Under the nose of an electric survey aircraft, a fixed panel must close the body and feed cooling air to the propeller motor and its controller. Take the nose end of the body and the motor's axis as datums. The opening in the 1.0 mm shell runs from 27 to 143 mm behind the nose end, with its side edges 28 mm below the axis in front and 45 mm at the rear. The motor is 50 mm in diameter and lies 7 to 59 mm behind the nose end. The controller, 30 mm long, is centred 135 mm back, with its base 42 mm below the axis, on a 3 mm plywood tray that starts at its front edge. In cruise the two shed about 55 W. Dust and showers are normal; 120 panels are needed each year.

Air has to reach the motor first, so the inlet sits directly below it. I sinter the panel from PA12: scoop, duct and flange form one hollow shape that a simple forming tool wouldn't release.

The scoop is 38 mm wide. Its mouth hangs about 7 mm below the belly to catch the stream, then fades back into the skin by 81 mm behind the nose end. The duct has 1.2 mm walls and a 1.6 mm splitter, and opens upward beneath the motor.

Eight louvres of 20 x 3 mm, together about 465 mm², give a second way for air in front of the controller and under its front edge. The rear two open below the tray, so their air has to pass round the tray's edge to reach the controller.

A flange 1.2 mm thick laps behind the shell for bonding, by 6 mm at the front and rear edges and about 8 to 10 mm along the sides. The face lies flush, with a gap of 0.2 mm at the front and rear edges and about 0.3 mm along the sides. Cooling on a hot day is still to be tested.

The part in CadQuery (millimetres):

```python
"""Chin panel. x points to the left, y aft, z up; the nose end is at y = -455 and the motor's axis at x = 0, z = 241."""

import math
import cadquery as cq

BOND = 0.1
BODY_ROWS = [(-455, 33, 208, 274, 241, 2, 2), (-410, 52, 197, 297, 243, 2.1, 2.2), (-340, 73, 187, 323, 246, 2.2, 2.5), (-260, 88, 181, 346, 250, 2.3, 2.8),
             (-170, 97, 177, 362, 254, 2.45, 3), (-60, 101, 174, 373, 258, 2.7, 3), (60, 101, 173, 374, 260, 2.8, 3), (200, 95, 175, 360, 259, 2.6, 3),
             (350, 82, 181, 335, 255, 2.3, 2.8), (500, 66, 190, 310, 249, 2.1, 2.5), (650, 48, 200, 286, 243, 2, 2.2), (800, 32, 211, 265, 238, 2, 2),
             (920, 19, 220, 251, 235, 2, 2), (1003, 9, 226, 242, 234, 2, 2)]
SHELL = 1.0
SEAM_DRAFT = 0.035  # the halves meet at a slight crease
SILL = 1.2
SILL_LAP = 6
OPENING_R = 12
CHIN_PANEL = (-428, -312, 213, 196, -1)
SCOOP_Y, SCOOP_LENGTH, SCOOP_WIDTH, SCOOP_Z = -436, 50, 38, 193
LOUVRE_Y, LOUVRE_PITCH, LOUVRES = -362, 12, 4


def cos(angle):
    return math.cos(math.radians(angle))


def sin(angle):
    return math.sin(math.radians(angle))


def between(rows, x):
    """The row at x, on smooth curves through the given rows."""
    k = max([0] + [i for i in range(len(rows) - 1) if rows[i][0] <= x])

    def slopes(i):
        a, b, c = rows[max(i - 1, 0)], rows[i], rows[min(i + 1, len(rows) - 1)]
        if a is b or b is c:
            return [(q - p) / (c[0] - a[0]) for p, q in zip(a, c)]
        u, v = b[0] - a[0], c[0] - b[0]
        return [((q - p) / u * v + (r - q) / v * u) / (u + v) for p, q, r in zip(a, b, c)]

    h = rows[k + 1][0] - rows[k][0]
    t = (x - rows[k][0]) / h
    return [(1 + 2 * t) * (1 - t) ** 2 * a + t * (1 - t) ** 2 * h * p + t * t * (3 - 2 * t) * b + t * t * (t - 1) * h * q
            for a, b, p, q in zip(rows[k], rows[k + 1], slopes(k), slopes(k + 1))][1:]


def hull(y, angle):
    """A point of the body's outside."""
    half, belly, top, middle, above, below = between(BODY_ROWS, y)
    n, rise = (above, top - middle) if sin(angle) > 0 else (below, middle - belly)
    full = (abs(cos(angle)) ** n + abs(sin(angle)) ** n) ** (-1 / n)
    across = cos(angle) * full
    return cq.Vector(half * across, y, middle + rise * sin(angle) * full * (1 - SEAM_DRAFT * abs(across)))


def hull_normal(y, angle):
    return (hull(y + 1, angle) - hull(y - 1, angle)).cross(hull(y, angle + 0.1) - hull(y, angle - 0.1)).normalized()


def hull_line(y, inset=0):
    """The left half of the body's section from belly to top, so far under the outside."""
    points = []
    for angle in (-90 + 11.25 * k for k in range(17)):
        n = hull_normal(y, angle)
        p = hull(y, angle) - cq.Vector(n.x, 0, n.z) * (inset / (1 - n.y ** 2))
        points.append(cq.Vector(0 if abs(angle) == 90 else p.x, y, p.z))
    half, belly, top, middle, *_ = between(BODY_ROWS, y)
    ends = [cq.Vector(1, 0, SEAM_DRAFT * (middle - belly) / half) * points[1].x,
            cq.Vector(-1, 0, SEAM_DRAFT * (top - middle) / half) * points[-2].x]
    return cq.Edge.makeSpline(points, tangents=ends, parameters=list(range(len(points))), scale=False)


def hull_section(y, inset=0):
    line = hull_line(y, inset)
    return cq.Wire.assembleEdges([line, line.mirror("YZ")])


def stations(first, last, step=25):
    count = max(round((last - first) / step), 3)
    return [first + (last - first) * k / count for k in range(count + 1)]


def hull_solid(first, last, inset=0):
    return cq.Workplane(obj=cq.Solid.makeLoft([hull_section(y, inset) for y in stations(first, last)]))


def block(x0, x1, y0, y1, z0, z1):
    return cq.Workplane("XY", origin=(x0, y0, z0)).box(x1 - x0, y1 - y0, z1 - z0, centered=False)


def across(spec, grow=0):
    """The side view of an opening in the body, made larger by grow and run across the body."""
    y0, y1, z0, z1, way = spec
    ends = (y0 - grow, y1 + grow)
    edge = [(y, z0 + (z1 - z0) * (y - y0) / (y1 - y0) - way * grow) for y in ends]
    return (
        cq.Workplane("YZ", origin=(-120, 0, 0))
        .polyline([*edge, (ends[1], 270 + way * 150), (ends[0], 270 + way * 150)])
        .close()
        .extrude(240)
        .edges("|X")
        .fillet(OPENING_R + grow)
    )


def scoop(inset, first):
    """The chin inlet, which fades into the belly."""
    rows = [(first, SCOOP_WIDTH, SCOOP_Z), (SCOOP_Y + SCOOP_LENGTH / 2, SCOOP_WIDTH, SCOOP_Z - 0.5), (SCOOP_Y + SCOOP_LENGTH + 12, SCOOP_WIDTH - 10, SCOOP_Z + 0.5)]
    sections = []
    for y, width, floor in rows:
        section = cq.Workplane("XZ", origin=(0, y, floor + 15)).rect(width - 2 * inset, 30 - 2 * inset).val()
        sections.append(section.fillet2D(11 - inset, section.Vertices()))
    return cq.Workplane(obj=cq.Solid.makeLoft(sections))


first, last = CHIN_PANEL[0] - 12, CHIN_PANEL[1] + 10
flange = hull_solid(first, last, SHELL + BOND).intersect(across(CHIN_PANEL, SILL_LAP))
inlet = scoop(0, CHIN_PANEL[0] + 3).intersect(across(CHIN_PANEL, -1))
duct = (
    scoop(1.2, CHIN_PANEL[0] + 2)
    .cut(block(-0.8, 0.8, first, last, 0, 300))  # splitter
    .cut(block(-30, 30, SCOOP_Y + SCOOP_LENGTH - 14, last, 0, 300))
)
louvres = (
    cq.Workplane("XY", origin=(0, LOUVRE_Y + LOUVRE_PITCH * (LOUVRES - 1) / 2, 170))
    .rarray(26, LOUVRE_PITCH, 2, LOUVRES)
    .slot2D(20, 3)
    .extrude(32)
)
panel = (
    hull_solid(first, last)
    .intersect(across(CHIN_PANEL, -2 * BOND))
    .union(flange)
    .union(inlet)
    .cut(hull_solid(first, last, SHELL + BOND + SILL))
    .cut(duct)
    .cut(louvres)
)

result = panel
```
